- A hatch in the side of a robot column gives access to a cable clamp. This part closes it.
- The hatch is 140 mm wide and 120 mm high, with 15 mm corners, in a flat wall 6 mm thick.
- Around it are four M5 threads through the wall, on 164 × 144 mm, centred on the hatch.
- Button-head screws M5 × 8 are used for the column's hatch covers.
- No load but its own weight. It keeps out cardboard dust and fingers, and comes off when a cable is changed.
- 60 a year.

Nothing pushes on this cover, so a flat sheet will do. I laser-cut it from 2 mm DC01 and powder-coat it white like the column.

The thickness suits the screws: 8 mm less 2 mm leaves 6 mm, exactly the wall's depth, so no screw end stands out inside near the cables.

At 188 × 168 mm it overlaps the hatch by 24 mm all round. The screw lines run down the middle of that lap, 12 mm from the cover's edge and 12 mm from the opening. The holes are 5.5 mm, which takes up small errors between the cut sheet and the tapped wall. Corners of 4 mm radius are kinder to hands.

The part in FreeCAD (millimetres):

```python
"""Clamp cover."""

import FreeCAD as App
import Part
from FreeCAD import Vector


def corners(dx, dy, x=0, y=0):
    return [(x + sx * dx / 2, y + sy * dy / 2) for sx, sy in ((1, 1), (-1, 1), (-1, -1), (1, -1))]


CLEAR = {3: 3.4, 4: 4.5, 5: 5.5, 6: 6.6, 8: 9, 10: 11, 12: 13.5, 16: 17.5}  # ISO 273 medium
HATCH_T = 2
GRIP_COVER = (188, 168)
GRIP_HATCH_SCREWS = corners(164, 144)


def holes(shape, places, d):
    box = shape.BoundBox
    tools = [Part.makeCylinder(d / 2, box.ZLength + 2, Vector(x, y, box.ZMin - 1)) for x, y in places]
    return shape.cut(tools)


def block(w, l, z0, z1, r):
    box = Part.makeBox(w, l, z1 - z0, Vector(-w / 2, -l / 2, z0))
    upright = [e for e in box.Edges if e.BoundBox.ZLength > (z1 - z0) / 2]
    return box.makeFillet(r, upright)


size = GRIP_COVER
screws = GRIP_HATCH_SCREWS

p = block(*size, 0, HATCH_T, r=4)
p = holes(p, screws, CLEAR[5])

result = p
Part.show(result)
```
